We need the upper shell of a low robot that drives under parked cars, 200 a year. Measured from the floor under its charging pad's centre, the lower body's rim lies at 76.6 mm, and at 81.1 mm over the middle 268 mm of the front; its outline reaches 306 mm forward, 182 mm back and 190 mm to each side. The pad, 196 mm across, rises through the shell from a rest height of 137 mm. A lidar 40 mm across stands 150 mm ahead and looks out between 135 and 139.5 mm. Ultrasonic receivers listen upward at 80 mm to each side, 112 mm ahead, and at 70 mm to each side, 135 mm behind. Two boxes, 48 mm wide and 100 mm long on the left, 44 mm wide and 106 mm long on the right, centred 141 mm to each side and 32 mm ahead, reach up to 121 mm. Cars overhead may be as low as 160 mm and drip; cooling air must get in at the rear sides, and mains parts lie below. Four posts from the base plate, 75 mm to each side and 240 mm ahead, and 143 mm to each side and 46 mm behind, are bonded under the roof and hold the shell by screws from below. A gutter 229 mm across, with a foam seal against the roof's underside, catches what runs in round the pad; the lidar sits in a cradle with an O-ring and each receiver in a holder, all bonded under their holes, which they close.

One large, shallow shell at 200 a year suits vacuum forming over a single tool, followed by routing of the edge and openings. V-0 PC-ABS is chosen because mains parts lie below. The walls lean 12 degrees, so the shell leaves its tool.

The roof lies at 136 mm, 1 mm below the pad's face, and falls toward the nose from 40 mm ahead of the pad's centre. The sides bevel at 30 degrees, which still leaves about 1.5 mm at the outer edges of the two boxes, at the tightest place. The pad's opening is 200 mm, a gap of 2 mm all round. The lidar has a 42 mm hole in a raised plinth whose top, at 133 mm, stays 2 mm under its window. Toward the rear the roof still hides the lowest 1 mm of the window, and the pad the lowest 2 mm, which leaves 2.5 mm. Four 5 mm holes let sound in.

Air enters through four slots of 6 × 12 mm in each rear flank; they are in the wall, not the roof, but drips that run down it can still get in, for the wall leans: each slot's lower edge stands 2.5 mm further out than its upper one, and its floor falls inward. With mains parts below, a baffle must be bonded behind each row, 54 mm wide, 11 mm deep and 20 mm high inside, closed below and at the ends and open at the top. Its floor carries on from the slots' and falls inward too, so water stands in it up to (3 + 11) × sin 12° = 2.9 mm deep at the back; what comes after that runs back out of the slots. The front edge is notched up to 82.1 mm, 1 mm over the raised rim.

CAD program (CadQuery, mm):

```python
"""Top cover."""

import math
import cadquery as cq

SIDES = (1, -1)  # left, right


def sin(degrees):
    return math.sin(math.radians(degrees))


def cos(degrees):
    return math.cos(math.radians(degrees))


def tan(degrees):
    return math.tan(math.radians(degrees))


def both(*points):
    """Each point with its mirror image in x."""
    return [(side * x, *rest) for x, *rest in points for side in SIDES]


WALL = 3
SEAM_Z = 77
TOP_Z = 136
SEAM_GAP = 0.4
STEP_GAP = 1
STEP_ARC, STEP_H, STEP_R = 24.6, 4.5, 2  # the raised middle of the lower body's rim at the front: degrees to each side, height, corners
NOSE_Y, NOSE_R = -306, 322
CORNER_X, CORNER_R = 158, 12
WAIST = (175.5, -135)  # where the curved side turns straight
HIP = (190, 80)  # the widest place
COVER_FLANK = 13  # degrees by which the rear flanks turn in
REAR_CORNER_Y = 168
TAIL_Y = 182
LEAN = 12  # of the cover's walls
ROOF_Y, ROOF_R = -40, 950  # where the roof starts to fall, and its radius
BEVEL = 30
CREASES = [(-290, 127), (-243, 135), (-180, 142), (-115, 148), (-50, 153), (20, 157.5), (84, 160), (150, 161)]  # y, x of the roof's edge
BROW_Y, BROW_R, BROW_BEVEL = -278, 425, 31  # the front bevel: where it meets the roof, its radius there, its slope
NAPE_Y, NAPE_R, NAPE_BEVEL = 116, 415, 16.5  # the rear bevel, likewise
SHOULDER = [(161, 85, TOP_Z), (181, 85, 124), (164, 155, 116)]  # the facet over each rear flank
CREASE_R = 5
LIDAR_Y = -150
LIDAR_D = 40
PLINTH_Z, PLINTH_R, PLINTH_FLARE, PLINTH_LEAN, PLINTH_EDGE = 133, 29, 22, 15, 3.5
PAD_D = 196
PAD_GAP = 2
VENT_W, VENT_H, VENT_Z, VENT_FIRST, VENT_PITCH, VENTS = 6, 12, 91, 10, 15, 4
PORT_D = 5
PORTS = both((80, -112)) + both((70, 135))  # sound holes
BAND_TOP = SEAM_Z - SEAM_GAP
NOSE_CENTRE = NOSE_Y + NOSE_R
COVER_NOTCH_X, COVER_NOTCH_Z = NOSE_R * sin(STEP_ARC) + STEP_GAP, BAND_TOP + STEP_H + STEP_GAP
LIDAR_HOLE = LIDAR_D + 2


def nose_y(x):
    return NOSE_CENTRE - math.sqrt(NOSE_R**2 - x**2)


def roof_z(y):
    return TOP_Z - ROOF_R + math.sqrt(ROOF_R**2 - min(y - ROOF_Y, 0) ** 2)


def flank_x(y):
    return HIP[0] - (y - HIP[1]) * tan(COVER_FLANK)


def corner_arc(centre, start, end, radius):
    """Start, middle and end of a rounded corner, from the outward directions at its ends."""
    return [centre + out * radius for out in (start, (start + end).normalized(), end)]


def plan(inset=0.0, radius=CORNER_R):
    """The body's outline from above, moved inward by inset, with rounded corners."""
    hip, waist, corner = cq.Vector(*HIP), cq.Vector(*WAIST), cq.Vector(CORNER_X, nose_y(CORNER_X))
    depth = inset + radius  # of the rounded corners' centres

    # outward directions of the straight side and the rear flank
    along = (hip - waist).normalized()
    side_out = cq.Vector(along.y, -along.x)
    flank_out = cq.Vector(cos(COVER_FLANK), sin(COVER_FLANK))
    rearward = cq.Vector(-sin(COVER_FLANK), cos(COVER_FLANK))

    # the arcs of the curved side, the nose and the tail
    chord = corner - waist
    bend_r = -chord.dot(chord) / (2 * chord.dot(side_out))
    bend_centre = waist - side_out * bend_r
    nose_centre = cq.Vector(0, NOSE_CENTRE)
    rise = TAIL_Y - REAR_CORNER_Y
    tail_r = (flank_x(REAR_CORNER_Y) ** 2 + rise**2) / (2 * rise)
    tail_centre = cq.Vector(0, TAIL_Y - tail_r)

    # front corner, between the nose and the curved side
    between = nose_centre - bend_centre
    distance, toward = between.Length, between.normalized()
    reach = ((bend_r - depth) ** 2 - (NOSE_R - depth) ** 2 + distance**2) / (2 * distance)
    drop = math.sqrt((bend_r - depth) ** 2 - reach**2)
    front = bend_centre + toward * reach + cq.Vector(toward.y, -toward.x) * drop
    bend_out = (front - bend_centre).normalized()
    front_arc = corner_arc(front, (front - nose_centre).normalized(), bend_out, radius)

    # hip, between the straight side and the flank
    middle = hip - (side_out + flank_out) * (depth / (1 + side_out.dot(flank_out)))
    hip_arc = corner_arc(middle, side_out, flank_out, radius)

    # rear corner, between the flank and the tail
    start = hip - flank_out * depth
    offset = start - tail_centre
    run = offset.dot(rearward)
    rear = start + rearward * (math.sqrt(run**2 - offset.dot(offset) + (tail_r - depth) ** 2) - run)
    rear_arc = corner_arc(rear, flank_out, (rear - tail_centre).normalized(), radius)

    bend = bend_centre + (bend_out + side_out).normalized() * (bend_r - inset)
    points = [*front_arc, bend, waist - side_out * inset, *hip_arc, *rear_arc]
    p = [(point.x, point.y) for point in points]
    m = [(-x, y) for x, y in p]
    return (
        cq.Workplane("XY")
        .moveTo(*p[0])
        .threePointArc(p[1], p[2])
        .threePointArc(p[3], p[4])
        .lineTo(*p[5])
        .threePointArc(p[6], p[7])
        .lineTo(*p[8])
        .threePointArc(p[9], p[10])
        .threePointArc((0, TAIL_Y - inset), m[10])
        .threePointArc(m[9], m[8])
        .lineTo(*m[7])
        .threePointArc(m[6], m[5])
        .lineTo(*m[4])
        .threePointArc(m[3], m[2])
        .threePointArc(m[1], m[0])
        .threePointArc((0, NOSE_Y + inset), p[0])
        .close()
        .val()
    )


def at_height(z, wire):
    return wire.moved(cq.Location(cq.Vector(0, 0, z)))


def cone(y, radius, z, slope, inset):
    """A blunt cone about a vertical at y, which has this radius at height z."""
    radius_at = lambda h: radius - inset / sin(slope) - (h - z) / tan(slope)
    low, high = SEAM_Z - 30, TOP_Z + 10
    return cq.Solid.makeCone(radius_at(low), radius_at(high), high - low, cq.Vector(0, y, low), cq.Vector(0, 0, 1))


def roof_block(inset):
    """All that lies under the roof."""
    radius, fall = ROOF_R - inset, 18
    on_roof = lambda angle: (ROOF_Y - radius * sin(angle), TOP_Z - ROOF_R + radius * cos(angle))
    front = on_roof(fall)
    return (
        cq.Workplane("YZ")
        .moveTo(ROOF_Y, TOP_Z - inset)
        .threePointArc(on_roof(fall / 2), front)
        .lineTo(front[0], 0)
        .lineTo(220, 0)
        .lineTo(220, TOP_Z - inset)
        .close()
        .extrude(220, both=True)
    )


def side_bevel(inset):
    """All that lies over the left bevel."""
    sections = []
    for y, x in CREASES:
        z = roof_z(y) - inset / cos(BEVEL) / cos(math.degrees(math.asin(min(y - ROOF_Y, 0) / ROOF_R)))
        points = [(x - 25, z + 25 * tan(BEVEL)), (x + 45, z - 45 * tan(BEVEL)), (x + 45, z + 60), (x - 25, z + 60)]
        sections.append(cq.Wire.makePolygon([cq.Vector(px, y, pz) for px, pz in points], close=True))
    return cq.Solid.makeLoft(sections)


def plinth(inset):
    """The teardrop round the lidar, which runs out into the roof."""
    sections = []
    for z in (PLINTH_Z - 18, PLINTH_Z - inset):
        radius = PLINTH_R - inset / cos(PLINTH_LEAN) + (PLINTH_Z - z) * tan(PLINTH_LEAN)
        x, y = radius * cos(PLINTH_FLARE), LIDAR_Y - radius * sin(PLINTH_FLARE)
        back = (x + (-PAD_D / 2 - y) * tan(PLINTH_FLARE), -PAD_D / 2)
        sections.append(
            cq.Workplane("XY", origin=(0, 0, z))
            .moveTo(-x, y)
            .threePointArc((0, LIDAR_Y - radius), (x, y))
            .lineTo(*back)
            .lineTo(-back[0], back[1])
            .close()
            .val()
        )
    drop = cq.Workplane(obj=cq.Solid.makeLoft(sections, True))
    return drop.faces(">Z").edges("not >Y").fillet(PLINTH_EDGE - inset)


def creases(solid, above, degrees=8):
    """The edges, sharper than degrees, that reach over this height."""
    found = []
    for edge in solid.Edges():
        middle = edge.positionAt(0.5)
        normals = [face.normalAt(middle) for face in edge.ancestors(solid, "Face").Faces()]
        if len(normals) == 2 and math.degrees(normals[0].getAngle(normals[1])) > degrees and edge.BoundingBox().zmax > above + 0.1:
            found.append(edge)
    return found


def cover_body(inset=0.0, foot=SEAM_Z):
    """The top cover as a solid from foot upward, with all faces moved inward by inset."""
    a, b, c = (cq.Vector(*point) for point in SHOULDER)
    normal = (b - a).cross(c - a).normalized()
    origin = a - normal * inset
    outlines = [at_height(z, plan(inset / cos(LEAN) + (z - SEAM_Z) * tan(LEAN), CORNER_R - inset)) for z in (foot, TOP_Z + 2)]
    bevel = side_bevel(inset)
    body = (
        cq.Workplane(obj=cq.Solid.makeLoft(outlines, True))
        .intersect(roof_block(inset))
        .cut(cq.Workplane(obj=bevel))
        .cut(cq.Workplane(obj=bevel.mirror("YZ")))
        .intersect(cq.Workplane(obj=cone(BROW_Y + BROW_R, BROW_R, roof_z(BROW_Y), BROW_BEVEL, inset)))
        .intersect(cq.Workplane(obj=cone(NAPE_Y - NAPE_R, NAPE_R, TOP_Z, NAPE_BEVEL, inset)))
    )
    for side in SIDES:
        facet = cq.Plane((side * origin.x, origin.y, origin.z), normal=(side * normal.x, normal.y, normal.z))
        body = body.cut(cq.Workplane(facet).rect(1000, 1000).extrude(100))
    body = body.newObject(creases(body.val(), foot)).fillet(CREASE_R - inset)
    return body.union(plinth(inset))


def flank_plane(side):
    """On a rear flank: the origin at the hip on the seam, x rearward, y upward."""
    outward = cq.Vector(side * cos(COVER_FLANK) * cos(LEAN), sin(COVER_FLANK) * cos(LEAN), sin(LEAN))
    return cq.Plane((side * HIP[0], HIP[1], SEAM_Z), (-side * sin(COVER_FLANK), cos(COVER_FLANK), 0), outward * side)


def vent_slots(side):
    """A flank's slots, as solids through its wall."""
    return (
        cq.Workplane(flank_plane(side))
        .pushPoints([(VENT_FIRST + k * VENT_PITCH, (VENT_Z - SEAM_Z) / cos(LEAN)) for k in range(VENTS)])
        .slot2D(VENT_H, VENT_W, 90)
        .extrude(2 * WALL, both=True)
    )


cover = cover_body().cut(cover_body(WALL, SEAM_Z - 5))

roof_holes = (
    cq.Workplane("XY", origin=(0, 0, TOP_Z + 1))
    .circle(PAD_D / 2 + PAD_GAP)
    .moveTo(0, LIDAR_Y)
    .circle(LIDAR_HOLE / 2)
    .pushPoints(PORTS)
    .circle(PORT_D / 2)
    .extrude(-20)
)
cover = cover.cut(roof_holes)

# the stepped seam
notch = (
    cq.Workplane("XZ", origin=(0, NOSE_Y - 5, 0))
    .center(0, COVER_NOTCH_Z - 10)
    .rect(2 * COVER_NOTCH_X, 20)
    .extrude(-60)
    .edges("|Y")
    .fillet(STEP_R)
)
cover = cover.cut(notch)

for side in SIDES:
    cover = cover.cut(vent_slots(side))

result = cover
```
